The robot's middle deck cover is a 3 mm steel sheet with two hand holds, and beside each hold are two fan grilles. I want one part per hold that carries both fans and also shuts the hold off, so that nothing dropped in it reaches the wheel motor below. 100 a year.

Datum: centre of the hold, on the cover's underside. The hold is 118 × 28 mm. Fingers must be able to hook under its long edges. The grilles are centred 133 mm to each side. The fans are 60 × 60 × 25 mm with holes on a 50 mm square, 64 g each, and should sit right under the grilles and blow down. Screws of 3 mm come through the cover at (±63, ±19). There is 33 mm of free height below the cover. Air up to 35 °C, some drips.

The fans set the depth. Their seat lies 25 mm below the cover, so the frames just fill the space under the grilles, and a 3 mm floor with 57 mm openings lets the air through. In all the part is 28 mm deep.

Between the fans stands a closed pocket of 118 × 64 mm. The hold is only 28 mm wide, so 18 mm of steel edge remains on each side for the fingertips: the hand lifts the cover itself and doesn't load the plastic. The pocket's walls are 2.5 mm thick and reach up to the cover.

Four 9 mm bosses on the pocket take the 3 mm thread-forming screws from above. Each fan is held by two screws from below, at opposite corners, and four short ribs stiffen the floor along its edges. Pocket, seats and bosses come out of the printer as one piece of PA12, dyed black.

CAD program (CadQuery, mm):

```python
"""Fan carrier. Two fan seats with the cover's hand hold between them. The fans blow down over the wheel motor, and keep the floor's dust out of its bay.
Heights count from the ground under the robot: the cover's underside, the datum, is z = 197."""

import cadquery as cq

HEIGHT = 200
DECK_T = 3
UNDER = HEIGHT - DECK_T
SHELL_T = 3
FAN_DX = 133
FAN_S = 60
FAN_PITCH = 50
FAN_Z = 172
HANDLE, HANDLE_SCREW = (118, 28), (63, 19)
HANDLE_LIP = 18  # the fingertips hook so far under the cover
SIDES = (-1, 1)


def corners(dx, dy, x=0, y=0):
    return [(x + i * dx, y + j * dy) for i in SIDES for j in SIDES]


def level(z):
    return cq.Workplane("XY", origin=(0, 0, z))


def rounded_block(dx, dy, r, z0, z1):
    return level(z0).rect(dx, dy).extrude(z1 - z0).edges("|Z").fillet(r)


PILOT_3 = 2.4
FAN_SCREWS = [(x + s * FAN_PITCH / 2, s * FAN_PITCH / 2) for x in (-FAN_DX, FAN_DX) for s in SIDES]

x, y, pocket = FAN_DX + FAN_S / 2, FAN_S / 2 + 1, (HANDLE[0], HANDLE[1] + 2 * HANDLE_LIP)

carrier = (
    rounded_block(2 * x, 2 * y, 4, FAN_Z - SHELL_T, FAN_Z)
    .union(rounded_block(pocket[0] + 5, pocket[1] + 5, 4, FAN_Z - SHELL_T, FAN_Z))
    .faces(">Z").workplane(origin=(0, 0, FAN_Z))
    .pushPoints([(s * FAN_DX, 0) for s in SIDES]).hole(FAN_S - 3)
    .faces(">Z").workplane(origin=(0, 0, FAN_Z))
    .pushPoints(FAN_SCREWS).hole(5.2)
)

ribs = (
    level(FAN_Z)
    .pushPoints([(0, s * (y - 1.5)) for s in SIDES])
    .rect(2 * (FAN_DX - FAN_S / 2 - 1), 3)
    .extrude(10)
)
bosses = level(FAN_Z).pushPoints(corners(*HANDLE_SCREW)).circle(9 / 2).extrude(UNDER - FAN_Z)

carrier = (
    carrier.union(ribs)
    .union(rounded_block(pocket[0] + 5, pocket[1] + 5, 4, FAN_Z, UNDER))
    .union(bosses)
    .cut(rounded_block(*pocket, 2, FAN_Z, UNDER))
    .faces(">Z").workplane(origin=(0, 0, UNDER))
    .pushPoints(corners(*HANDLE_SCREW)).hole(PILOT_3, 12)
)

result = carrier
```
